Two small limit switches inside a hoist need a common support, fixed at one end only to an upright plate; heights count from the drum's axis and lengths from that plate's face. The plate offers two M4 screws at 128 mm height, 12 mm to each side of the middle. The switches hang on 5 mm spacers from a level face at 113 mm height, at lengths of 45 and 130 mm, one 7 mm to each side of the middle, each by two M2 screws 9.5 mm apart across the drum. A moving guide passes below with its top at 112 mm, and the ceiling is at 147 mm. The switches are pushed along the drum with a few newtons, and since 1 mm there equals 79 mm of rope, they must not shift; 200 a year.

The pushes come lengthwise, and in that direction even thin sheet is stiff. So a single strip, bent once, is enough: 2 mm DC01, 40 mm wide, laser-cut and zinc plated.

The long leg runs 138 mm out from the plate, 8 mm past the farther switch's screws. Its underside lies at 113 mm, 1 mm above the passing guide, so nothing may stick out below it there. The guide comes out to 111 mm from the plate, where a bend only 1° too open would lower the rail by 1.9 mm, onto the guide. A note in the model therefore sets the angle between the legs at 90° +0/−1°, and the drawing for the bender must repeat it; at 89° the farther switch sits 2.3 mm higher, and the guide still meets its lever.

The short leg turns upward, away from the guide. It is 22 mm high and ends at 135 mm, under the ceiling, with two 4.5 mm holes for the plate's screws. The bend has a 2 mm inside radius, equal to the sheet's thickness.

The four M2 holes are tapped straight into the sheet, which gives five turns of thread. No nuts are needed in a place that fingers hardly reach.

The model, in CadQuery:

```python
"""Switch rail. x counts from the plate's face, y upward from the rail's underside, 113 above the drum's axis, and z across the drum from the middle."""

import math
import cadquery as cq

LIFT_UP, LIFT_DOWN = 700, 1020  # travel of the rope, up and down from the position drawn
CLEAR = {2: 2.4, 3: 3.4, 4: 4.5, 5: 5.5, 6: 6.6, 8: 9, 10: 11, 12: 13.5, 16: 18}
HOUSING_HALF = 85
DRUM_PITCH_D = 150
LEAD = 6
GUIDE_FROM = -17
GUIDE_TO = 8
GUIDE_TOP = 112
SWITCH_PITCH = 9.5
SWITCH_PRESSED = 14.4
RAIL_Y = GUIDE_TOP + 1
RAIL_T = 2
RAIL_W = 40
RAIL_SCREW = (12, 128)
SWITCH_X = 7
STRIKER_OUT = 5
OVERRUN = 25  # of rope, from the switch to the end of the lift
ROPE_PER_DEGREE = math.pi * DRUM_PITCH_D / 360
GUIDE_PER_ROPE = LEAD / 360 / ROPE_PER_DEGREE
UPPER_LIMIT = GUIDE_FROM - STRIKER_OUT - (LIFT_UP - OVERRUN) * GUIDE_PER_ROPE - SWITCH_PRESSED
LOWER_LIMIT = GUIDE_TO + STRIKER_OUT + (LIFT_DOWN - OVERRUN) * GUIDE_PER_ROPE + SWITCH_PRESSED


def angle_section(leg_x, leg_y, t):
    """A strip bent square, radius t inside; its outer corner is the origin."""
    return (
        cq.Workplane("XY")
        .moveTo(2 * t, 0)
        .lineTo(leg_x, 0)
        .lineTo(leg_x, t)
        .lineTo(2 * t, t)
        .tangentArcPoint((t, 2 * t), relative=False)
        .lineTo(t, leg_y)
        .lineTo(0, leg_y)
        .lineTo(0, 2 * t)
        .tangentArcPoint((2 * t, 0), relative=False)
        .close()
    )


RAIL_SCREWS = [(s * RAIL_SCREW[0], RAIL_SCREW[1]) for s in (1, -1)]
RAIL_HOLES = [(HOUSING_HALF - z, x + s * SWITCH_PITCH / 2) for x, z in ((SWITCH_X, UPPER_LIMIT), (-SWITCH_X, LOWER_LIMIT)) for s in (1, -1)]

# bent to 90 degrees +0/-1: more open, the long leg would meet the guide
rail = angle_section(HOUSING_HALF - UPPER_LIMIT + 8, RAIL_SCREW[1] - RAIL_Y + 7, RAIL_T).extrude(RAIL_W / 2, both=True)
rail = rail.cut(cq.Workplane("XZ").pushPoints(RAIL_HOLES).circle(1).extrude(2 * RAIL_T, both=True))  # M2
rail = rail.cut(
    cq.Workplane("YZ")
    .pushPoints([(y - RAIL_Y, x) for x, y in RAIL_SCREWS])
    .circle(CLEAR[4] / 2)
    .extrude(2 * RAIL_T, both=True)
)

result = rail
```
